- Task: carry a track's drive wheel on a gearmotor shaft, with a bearing at the outer end.
- Datum: the hub's inner end, z outward along the shaft.
- Shaft: 8 mm, reaching to z 18.5, with a flat 3 mm off the axis from z 3.5 onward.
- Wheel: bore 28.3 mm, web from z 18 to 23, four M4 clearance holes on a 38 mm circle. Its screws come from outside.
- Bearing 8 × 22 × 7 mm, from z 30 to 37, pressed on beforehand.
- Torque 2.2 N m at peak. Belt pull and weight together reach 160 N across the shaft.
- Wet and gritty surroundings.
- Quantity: 40 a year.

Everything here is round about one axis, so I turn the hub from 6061-T6 bar and drill the screw holes afterwards. Bore, wheel seat and bearing journal then run true to each other.

The 8 mm bore is 19 mm deep, 0.5 mm more than the shaft needs. A 20 mm boss takes an M4 set screw at z 6, which lands on the flat. The flange is 46 mm across and 5 mm thick, with four M4 threads. At 2.2 N m each wheel screw passes 2.2 / (4 × 0.019) = 29 N. A 28 mm pilot centres the wheel.

The bore's drill point ends before the hub narrows to 11 mm, so that neck is solid. With the full 160 N at the bearing's middle, 10.5 mm out, it sees 1.7 N m and about 13 MPa. The journal is 8.005 mm for a light press, and the step to 11 mm stops the inner ring without touching the seal.

CAD program (CadQuery, mm):

```python
"""Drive hub."""

import cadquery as cq

B608 = (8, 22, 7, 12.5)
LEAD_IN = 0.5
SHAFT_PRESS = 0.005
TREAD_W = 50
PLATE_T = 1.5
HULL_HALF = 78
INNER_Y = HULL_HALF + PLATE_T  # the plates' faces toward the track
OUTER_Y = INNER_Y + TREAD_W
TRACK_Y = (INNER_Y + OUTER_Y) / 2
HOLDER_L = 16
HUB_PILOT_D, HUB_FLANGE_D, HUB_FLANGE_T, HUB_PCD, WEB_T = 28, 46, 5, 38, 5
WEB_Y = TRACK_Y - 3  # the wheel's web lies here on its hub
HUB_BOSS_D, HUB_BOSS_L, HUB_BORE_L, HUB_SHOULDER_D, SET_SCREW_AT = 20, 13, 19, 11, 6
DRIVE_HUB_Y = WEB_Y - HUB_FLANGE_T - HUB_BOSS_L
SHAFT_D = 8

flange, web = HUB_BOSS_L, HUB_BOSS_L + HUB_FLANGE_T
stub, journal = OUTER_Y - HOLDER_L - DRIVE_HUB_Y, (B608[0] + SHAFT_PRESS) / 2

hub = (
    cq.Workplane("XZ")
    .polyline([
        (SHAFT_D / 2, LEAD_IN), (SHAFT_D / 2 + LEAD_IN, 0),
        (HUB_BOSS_D / 2 - LEAD_IN, 0), (HUB_BOSS_D / 2, LEAD_IN), (HUB_BOSS_D / 2, flange),
        (HUB_FLANGE_D / 2 - LEAD_IN, flange), (HUB_FLANGE_D / 2, flange + LEAD_IN),
        (HUB_FLANGE_D / 2, web - LEAD_IN), (HUB_FLANGE_D / 2 - LEAD_IN, web),
        (HUB_PILOT_D / 2, web), (HUB_PILOT_D / 2, web + WEB_T - LEAD_IN), (HUB_PILOT_D / 2 - LEAD_IN, web + WEB_T),
        (HUB_SHOULDER_D / 2, web + WEB_T), (HUB_SHOULDER_D / 2, stub),
        (journal, stub), (journal, stub + B608[2] - LEAD_IN), (journal - LEAD_IN, stub + B608[2]), (0, stub + B608[2]),
        (0, HUB_BORE_L + 3.3), (SHAFT_D / 2 - 0.1, HUB_BORE_L + 1), (SHAFT_D / 2 - 0.1, HUB_BORE_L), (SHAFT_D / 2, HUB_BORE_L),
    ])
    .close()
    .revolve(360, (0, 0), (0, 1))
)

screw_holes = cq.Workplane("XY").polarArray(HUB_PCD / 2, 45, 360, 4).circle(4 / 2).extrude(web + WEB_T)  # M4
set_screw = cq.Workplane("YZ").center(0, SET_SCREW_AT).circle(4 / 2).extrude(HUB_BOSS_D)  # M4 set screw

result = hub.cut(screw_holes).cut(set_screw)
```
